- First gear behind a 6 V miniature motor in a retract unit, running at about 17,000 rpm and reversing at each use.
- Motor shaft: 1 mm, knurled, reaching 3.5 mm from the motor's front face (the datum). A 4 mm nose covers the first 0.9 mm.
- Driven wheel: 17 teeth, module 0.3, 25 degrees, profile shift -0.3; it lies 1.55 to 3.15 mm from the datum on an axis 3.75 mm away.
- The end of another shaft, on the same axis as the motor, stands 3.9 mm from the datum.
- Reduction: 17 to 8. Stall torque: 3 mN m.
- 40,000 a year; it must never slip on the shaft.

Eight teeth are all the centre distance allows, and at module 0.3 the plain form would be undercut. A shift of +0.3 at 25 degrees cures that and thickens the root to 1.83 mm, which leaves 0.44 mm of brass round the bore. The tips are turned down by 0.02 mm so that they keep a small land.

The bore is 0.95 mm on the 1 mm knurled shaft, so the knurl bites and holds in both directions without glue or a screw, for which there is no room.

At 2.1 mm long it runs from 1.4 to 3.5 mm off the motor's face: flush with the shaft's end, clear of the nose by 0.5 mm and of the opposite shaft by 0.4 mm. It overlaps the wheel at both sides, so small errors in axial position don't matter. Brass C360 is drilled first, then hobbed.

The model, in CadQuery:

```python
"""Motor pinion. z = 0 is the end flush with the shaft's end, 3.5 mm from the motor's front face; z runs toward the motor."""

from math import acos, cos, pi, radians, sin, tan
import cadquery as cq

MODULE = 0.3
PINION_TEETH = 8
PRESSURE_ANGLE = 25
SHIFT = 0.3
TOPPING, BACKLASH = 0.02, 0.05  # the pinions' tips are turned down to a land of 0.08; the backlash comes off the wheels
MOTOR_PINION_L = 2.1
MOTOR_PINION_BORE = 0.95


def shift_of(teeth):
    return SHIFT if teeth == PINION_TEETH else -SHIFT


def backlash_of(teeth):
    return 0 if teeth == PINION_TEETH else BACKLASH


def tip_radius(teeth):
    return MODULE * (teeth / 2 + 1 + shift_of(teeth)) - (TOPPING if teeth == PINION_TEETH else 0)


def spur(teeth):
    """Involute teeth; the first tooth points along x."""
    alpha, pitch, tip = radians(PRESSURE_ANGLE), MODULE * teeth / 2, tip_radius(teeth)
    base, root = pitch * cos(alpha), pitch + MODULE * (shift_of(teeth) - 1.25)
    thick = MODULE * (pi / 2 + 2 * shift_of(teeth) * tan(alpha)) - backlash_of(teeth)
    involute = lambda a: tan(a) - a
    half = lambda r: thick / 2 / pitch + involute(alpha) - involute(acos(min(base / r, 1)))
    polar = lambda r, a: (r * cos(a), r * sin(a))
    radii = [base + (tip - base) * (k / 4) ** 1.5 for k in range(5)]
    foot = pi / teeth - MODULE * (pi / 4 - tan(alpha)) / root  # half of the tooth at the root, where the hob's tip has left the gap
    gear = cq.Workplane("XY").moveTo(*polar(root, -foot))
    for k in range(teeth):
        mid, step = 2 * pi * k / teeth, 2 * pi / teeth
        gear = (
            gear.lineTo(*polar(base, mid - half(base)))
            .spline([polar(r, mid - half(r)) for r in radii[1:]], includeCurrent=True)
            .threePointArc(polar(tip, mid), polar(tip, mid + half(tip)))
            .spline([polar(r, mid + half(r)) for r in radii[-2::-1]], includeCurrent=True)
            .lineTo(*polar(root, mid + foot))
            .threePointArc(polar(root, mid + step / 2), polar(root, mid + step - foot))
        )
    return gear.close()


pinion = (
    spur(PINION_TEETH)
    .extrude(MOTOR_PINION_L)
    .faces(">Z")
    .workplane(origin=(0, 0, 0))
    .hole(MOTOR_PINION_BORE)
)

result = pinion
```
